This link joins the shoulder and elbow of a welding robot, 300 a year. Datum: shoulder axis; x forward, y left, z up the link.

- Shoulder drive: output face at y = -77, 130 mm pilot, twelve M10 on a 110 mm circle, the first straight up, 6 mm dowel on it 15° further back. Its case is 183 mm across as far as y = -57 and 150 mm to y = -70. Sixteen M8 screw heads stand on the case, on a 168 mm circle, out to y = -65.
- Elbow drive: axis at z = 570, output face at y = -62, 100 mm pilot, six M10 on a 68 mm circle, the first straight up, 6 mm dowel on it 30° further back.
- The housings of both drives end at y = -55 and turn past the link.
- Peak torque: 1,500 N m at the shoulder, 412 N m at the elbow.
- A 42 mm cable conduit must pass from joint to joint, protected. Two clamps hold it inside the link, at z = 148 and 446, each by two M5 screws at x = -16 and 16.
- Both drives are filled with grease and open in the middle of their output faces, 38 mm across. The link must close them and give each an M10 grease outlet.
- At each joint's zero a 6 mm gauge pin enters link and housing: 122 mm above the shoulder axis, and 92 mm from the elbow axis, 36° below backward.
- Fixed 22 mm buffers at (-15, -141) and (-170, -85) in x and z, out to y = -74, end the shoulder's travel near 156° forward and 92° back. One on the elbow, 92 mm from its axis and 53° above forward, out to y = -95, ends that joint's travel at -77° and 146°.
- Low weight matters; spatter falls on it.

The link has to be light, stiff and hollow, with all its joints on one side. I cast it in A356 over a core, treat it to T6 and machine the hubs, pockets and holes.

The middle is a closed box with 7 mm walls on its two broad sides, wide enough for the conduit. At its narrowest closed section, about 140 by 78 mm, the modulus is near 105,000 mm³, so 1,500 N m gives 14 MPa.

Each hub has a pocket from outside, where the screws go in and the conduit enters or leaves. The floors left under the screws are 15 mm at the shoulder and 27 mm at the elbow. Hub faces at y = -57 run 2 mm clear of the housings, and a 190 mm recess clears the shoulder drive's case.

Both pilot bores have 0.2 mm of play: they only lead the hubs on, while dowel and screws fix them. Cast lugs on the inner side meet the buffers; the elbow's lug faces lie on radii, so that they strike squarely.

The part in build123d (millimetres):

```python
"""Lower arm."""

from collections import namedtuple
from functools import cache
from math import acos, asin, atan2, copysign, cos, degrees, hypot, radians, sin, tan
from build123d import *

LOWER_ARM = 570
FORWARD = (1, 0, 0)
BACK = (-1, 0, 0)
LEFT = (0, 1, 0)
RIGHT = (0, -1, 0)
UP = (0, 0, 1)
DRAFT = 1.5
O_CORD, O_RECESS = 2, 1.5  # an O-ring is squeezed 25%
LEAD_IN = 0.5
STOCK = 3  # on the machined faces of castings
DRILL_POINT = 140
DOWEL = 6
ZERO_PIN = 6  # at an axis's zero a gauge pin or key of this size enters both links
Thread = namedtuple("Thread", "pitch core clearance head key counterbore")
METRIC = {3: Thread(0.5, 2.5, 3.4, 5.5, 2.5, 6.5), 4: Thread(0.7, 3.3, 4.5, 7, 3, 8), 5: Thread(0.8, 4.2, 5.5, 8.5, 4, 10),
          6: Thread(1, 5, 6.6, 10, 5, 11), 8: Thread(1.25, 6.8, 9, 13, 6, 15), 10: Thread(1.5, 8.5, 11, 16, 8, 18),
          16: Thread(2, 14, 18, 24, 14, 26)}
Cycloid = namedtuple("Cycloid", "outside spigot output length flange_front flange_back hollow sun planet gear_room post_circle case_circle case_bolts case_size out_circle out_bolts")
CYCLOID_J2 = Cycloid(183, 150, 130, 70, 20, 42, 38, 17, 51, 8, 80, 168, 16, 8, 110, 12)
CYCLOID_J3 = Cycloid(145, 120, 100, 65, 18, 38, 38, 15, 39, 8, 68, 133, 16, 6, 68, 6)
HUB_O_RING = 42
SHOULDER_R = 113
J2_FACE = -77
J2_ZERO_OUT = 122
ZERO_BOSS = 20
BUFFER = 22
ARM_PARTING, ARM_INNER, HUB_FACE, LUG_FACE, ARM_EDGE, ELBOW_HUB_R, J3_FACE = -87, -77, -57, -60, 7, 76, -62
ARM_SIDE = [(0, 0, SHOULDER_R + 1), (164, 134, -90), (270, 490, -200), (0, LOWER_ARM, ELBOW_HUB_R + 1), (-270, 490, -200), (-164, 134, -90)]
ARM_BOW = [(-70, -130), (-70, 660), (-118, 660), (-157, 455, 80), (-157, 185, 200), (-131, -10, 200), (-131, -130)]
ARM_ROOM = [(-63, 98, 14), (63, 98, 14), (61, 505, 14), (-61, 505, 14)]
ARM_ROOM_BOW = [(-84, 90), (-84, 510), (-139, 510), (-150, 455), (-150, 185), (-137, 90)]
SHOULDER_POCKET = [(0, 0, 68), (12, 108, 15), (-12, 108, 15)]
ELBOW_POCKET = [(0, 0, 50), (0, -80, 23)]
J2_WEB = 15
J3_WEB = 27
HUB_PLATE = 3
ARM_PILOT_PLAY = 0.2  # these pilots only lead the hubs on: dowel and screws fix them, and the link's length is calibrated
CONDUIT_CLAMPS_AT = (148, 446)
STOP_LUGS, STOP_LUG_WIDE = [(50, 88, 136), (-58, 84, 186)], 20  # middle, from, to; on the beam's inner side
J3_STOP_ANGLES, J3_LUG_OUT, J3_ZERO_OUT, J3_ZERO_ANGLE = (-77, 146), 100, 92, 216
J3_BOSS_FACE = -55
J3_BUFFER_AT = (55, J3_BOSS_FACE, 74)


def facing(origin, way):
    """A work plane at origin that looks along way."""
    return Plane(origin, LEFT if way in (FORWARD, BACK) else FORWARD, way)


def beside(plane, x=0, y=0, z=0, turn=0):
    """The plane moved in its own coordinates, and turned about its normal."""
    return Plane(plane.location * Pos(x, y, z) * Rot(0, 0, turn))


def over(plane):
    """The plane turned over about its x axis."""
    return Plane(plane.origin, plane.x_dir, -plane.z_dir)


def polar(radius, angle):
    return radius * cos(radians(angle)), radius * sin(radians(angle))


def ring(circle, count, start=0):
    return [polar(circle / 2, start + 360 * k / count) for k in range(count)]


def corners(long, wide, x=0, y=0):
    return [(x + i * long / 2, y + j * wide / 2) for i, j in ((-1, -1), (1, -1), (1, 1), (-1, 1))]


def outline(points):
    """A sketch through corners (x, y) or (x, y, radius)."""
    with BuildSketch() as sketch:
        with BuildLine():
            Polyline([p[:2] for p in points], close=True)
        make_face()
        for x, y, radius in (p for p in points if len(p) == 3):
            fillet(sketch.vertices().sort_by_distance((x, y, 0))[0], radius)
    return sketch.sketch


def oblong(long, wide, radius=0, x=0, y=0):
    return outline([(*p, radius) if radius else p for p in corners(long, wide, x, y)])


def discs(d, spots=((0, 0),)):
    with BuildSketch() as sketch:
        with Locations(*spots):
            Circle(d / 2)
    return sketch.sketch


def wrap(circles):
    """A sketch drawn taut, anticlockwise, round circles (x, y, radius); a negative radius is a hollow."""
    runs = []
    for (ax, ay, ar), (bx, by, br) in zip(circles, circles[1:] + circles[:1]):
        out = Vector(polar(1, degrees(atan2(by - ay, bx - ax) - acos((ar - br) / hypot(bx - ax, by - ay)))))
        runs.append((Vector(ax, ay) + out * ar, Vector(bx, by) + out * br))
    with BuildSketch() as sketch:
        with BuildLine():
            for (start, end), (following, _) in zip(runs, runs[1:] + runs[:1]):
                Line(start, end)
                TangentArc(end, following, tangent=end - start)
        make_face()
    return sketch.sketch


def pierced(blank, *holes):
    with BuildSketch() as flat:
        add(blank)
        for hole in holes:
            add(hole, mode=Mode.SUBTRACT)
    return flat.sketch


def pad(sketch, plane, deep, draft=0, edge=0, mode=Mode.ADD):
    """Extrudes the sketch from the plane, with draft and a rounded far edge."""
    with BuildPart() as prism:
        extrude(sketch, deep, dir=UP, taper=draft)
        if edge:
            fillet(prism.edges().group_by(Axis.Z)[-1], edge)
    add(prism.part.moved(plane.location), mode=mode)


def cut(sketch, plane, deep):
    pad(sketch, plane, deep, mode=Mode.SUBTRACT)


def turned(profile, plane=Plane.XY, mode=Mode.ADD):
    """Revolves a profile of (radius, height) about the plane's normal."""
    revolve(outline(profile).moved(plane.location * Plane.XZ.location), Axis(plane.origin, plane.z_dir), mode=mode)


Land = namedtuple("Land", "name plane sketch high", defaults=[STOCK + 1])
Bore = namedtuple("Bore", "name plane d deep fit", defaults=[True])
Holes = namedtuple("Holes", "name plane spots d deep kind")  # drilled, tapped, reamed or counterbored


def pilot_drill(holes):
    """Diameter and full depth of the drill that makes or precedes these holes."""
    if holes.kind == "tapped":
        return METRIC[holes.d].core, holes.deep + 2 * METRIC[holes.d].pitch
    return (round(holes.d - 0.2, 1), holes.deep + 1) if holes.kind == "reamed" else (holes.d, holes.deep)


def machine(features):
    """Cuts lands, bores and holes out of the part that is being built."""
    for f in features:
        if isinstance(f, Land):
            cut(f.sketch, f.plane, f.high)
        elif isinstance(f, Bore):
            mouth = [(f.d / 2, -LEAD_IN), (f.d / 2 + LEAD_IN, 0)] if f.fit else [(f.d / 2, 0)]
            turned([(0, 0), (0, -f.deep), *[(f.d / 2, -f.deep)] * (f.deep > LEAD_IN), *mouth], f.plane, Mode.SUBTRACT)
        else:
            d, deep = pilot_drill(f)
            point = 0 if f.kind == "counterbored" else d / 2 / tan(radians(DRILL_POINT / 2))
            step = [(d / 2, -f.deep), (f.d / 2, -f.deep)] if d < f.d else []
            with BuildPart() as hole:
                turned([(0, 0), (0, -deep - point), (d / 2, -deep), *step, (f.d / 2, 0)])
            add([hole.part.moved(f.plane.location * Pos(*spot)) for spot in f.spots], mode=Mode.SUBTRACT)


class Bolts(namedtuple("Bolts", "name size long plane spots grip standard", defaults=["ISO4762"])):
    """A screwed joint. The plane is the face with the threads and looks toward the heads."""

    def tapped(self):
        return Holes(self.name, self.plane, self.spots, self.size, self.long - self.grip + 2 * METRIC[self.size].pitch, "tapped")

    def drilled(self, below_head=0):
        return Holes(self.name, self.plane.offset(self.grip - below_head), self.spots, METRIC[self.size].clearance, self.grip - below_head + 1, "drilled")

    def drilled_from_joint(self):
        return Holes(self.name, over(self.plane), [(x, -y) for x, y in self.spots], METRIC[self.size].clearance, self.grip + 1, "drilled")

    def counterbored(self, deep, d=None, washer=0):
        return Holes(self.name, self.plane.offset(self.grip + deep), self.spots, d or METRIC[self.size].counterbore, deep + washer, "counterbored")

    def clearance(self):
        return discs(METRIC[self.size].clearance, self.spots)

    def on(self, plane):
        return self._replace(plane=plane)

    def heads(self):
        return [self.plane.location * Pos(x, y, self.grip) for x, y in self.spots]


def carrier_spots(unit):
    return ring(unit.out_circle, unit.out_bolts, 90)


def dowel_spot(unit):
    return polar(unit.out_circle / 2, 90 + 180 / unit.out_bolts)


def dowel_hole(plane, spot, deep=8):
    return Holes("dowel", plane, [spot], DOWEL, deep, "reamed")


def zero_hole(plane, deep=10):
    return Holes("zero pin", plane, [(0, 0)], ZERO_PIN, deep, "reamed")


def o_ring_recess(plane, bore, round_spigot=False):
    """A step in a joint's face; round a spigot it is wider, so that the ring fills it to 78%."""
    return Bore("O-ring recess", plane, bore + O_CORD * (2.7 if round_spigot else 2), O_RECESS, False)


J2_HUB = facing((0, J2_FACE, 0), RIGHT)
J3_HUB = facing((0, J3_FACE, LOWER_ARM), RIGHT)
BEAM_FLOOR = facing((0, ARM_ROOM_BOW[0][0], 0), LEFT)
J3_ZERO = polar(J3_ZERO_OUT, J3_ZERO_ANGLE)
J2_CARRIER_BOLTS = Bolts("J2 carrier screw", 10, 35, J2_HUB, carrier_spots(CYCLOID_J2), J2_WEB + HUB_PLATE)
J3_CARRIER_BOLTS = Bolts("J3 carrier screw", 10, 45, J3_HUB, carrier_spots(CYCLOID_J3), J3_WEB + HUB_PLATE)
CLAMP_BOLTS = Bolts("Conduit clamp screw", 5, 16, BEAM_FLOOR, [(x, -z) for z in CONDUIT_CLAMPS_AT for x in (-16, 16)], 6)


def j3_stop_lug(stop):
    """Its face runs through the J3 axis, so that the buffer meets it squarely."""
    (x, _, z), way = J3_BUFFER_AT, copysign(1, stop)
    face = stop + degrees(atan2(z, x) + way * asin(BUFFER / 2 / hypot(x, z)))
    points = [polar(60, face), (*polar(J3_LUG_OUT, face), 3), (*polar(J3_LUG_OUT, face + way * 20), 4), polar(60, face + way * 50)]
    return outline(points[::int(way)])


@cache
def lower_arm_body():
    parting = facing((0, ARM_PARTING, 0), RIGHT)
    with BuildPart() as body:
        pad(wrap(ARM_SIDE), parting, 80, DRAFT)
        pad(outline(ARM_BOW), Plane.YZ.offset(-150), 300, mode=Mode.INTERSECT)
        outer = [e for f in body.faces() if f.normal_at().Y < -0.9 for e in f.edges()]
        fillet([e for e in outer if outer.count(e) == 1], ARM_EDGE)
        pad(wrap(ARM_SIDE).mirror(Plane.XZ), over(parting), ARM_INNER - ARM_PARTING, DRAFT, ARM_EDGE)
        for high, radius in ((0, SHOULDER_R), (LOWER_ARM, ELBOW_HUB_R)):
            pad(discs(2 * radius), facing((0, ARM_PARTING, high), LEFT), HUB_FACE - ARM_PARTING, DRAFT, 1.5)
        for x, start, end in STOP_LUGS:
            pad(oblong(STOP_LUG_WIDE, end - start, 4, x, -(start + end) / 2), over(parting), LUG_FACE - ARM_PARTING, DRAFT, 1.5)
        for stop in J3_STOP_ANGLES:
            pad(j3_stop_lug(stop), beside(parting, 0, LOWER_ARM), 4, DRAFT, 1.5)
            pad(j3_stop_lug(stop).mirror(Plane.XZ), over(beside(parting, 0, LOWER_ARM)), LUG_FACE - ARM_PARTING, DRAFT, 1.5)
        pad(oblong(ZERO_BOSS, ZERO_BOSS + 6, 6, 0, 3 - J2_ZERO_OUT), over(parting), LUG_FACE - ARM_PARTING, DRAFT, 1.5)
    return body.part


@cache
def lower_arm_room():
    with BuildPart() as room:
        pad(outline(ARM_ROOM), Plane.XZ, 160)
        pad(outline(ARM_ROOM_BOW), Plane.YZ.offset(-150), 300, mode=Mode.INTERSECT)
    return room.part


def hub_cuts(joint, unit, hub, bolts, web, pocket, pilot):
    floor = hub.offset(web)
    return [Bore(f"{joint} carrier pilot", over(hub).offset(pilot), unit.output + ARM_PILOT_PLAY, pilot), dowel_hole(over(beside(hub, *dowel_spot(unit))), (0, 0)),
            Land(f"{joint} pocket", floor, wrap(pocket), 68), bolts.drilled_from_joint()._replace(deep=web + STOCK + 1),
            o_ring_recess(over(hub), HUB_O_RING), Holes("grease outlet", over(hub), [(0, 0)], 10, web + STOCK + 1, "tapped")]


GATE_FLAT = facing((0, ARM_PARTING - 18, -SHOULDER_R - 0.2), LEFT)
LOWER_ARM_CUTS = [
    Land("J2 hub face", facing((0, HUB_FACE, 0), LEFT), pierced(discs(2 * SHOULDER_R), discs(CYCLOID_J2.outside - 10))),
    Land("J3 hub face", facing((0, HUB_FACE, LOWER_ARM), LEFT), pierced(discs(2 * ELBOW_HUB_R), discs(36))),
    Land("gate", GATE_FLAT, oblong(60, 22, 10.5, 0, 11), 26),  # where the runner is taken off
    Bore("J2 case recess", facing((0, HUB_FACE, 0), LEFT), CYCLOID_J2.outside + 7, HUB_FACE - J2_FACE - 4, False),
    zero_hole(facing((0, LUG_FACE, J2_ZERO_OUT), LEFT)), zero_hole(facing((J3_ZERO[0], LUG_FACE, LOWER_ARM + J3_ZERO[1]), LEFT)),
    CLAMP_BOLTS.counterbored(2), CLAMP_BOLTS.drilled(),
    *hub_cuts("J2", CYCLOID_J2, J2_HUB, J2_CARRIER_BOLTS, J2_WEB, SHOULDER_POCKET, 4),
    *hub_cuts("J3", CYCLOID_J3, J3_HUB, J3_CARRIER_BOLTS, J3_WEB, ELBOW_POCKET, HUB_FACE - J3_FACE)]

with BuildPart() as arm:
    add(lower_arm_body())
    add(lower_arm_room(), mode=Mode.SUBTRACT)
    machine(LOWER_ARM_CUTS)

result = arm.part
```
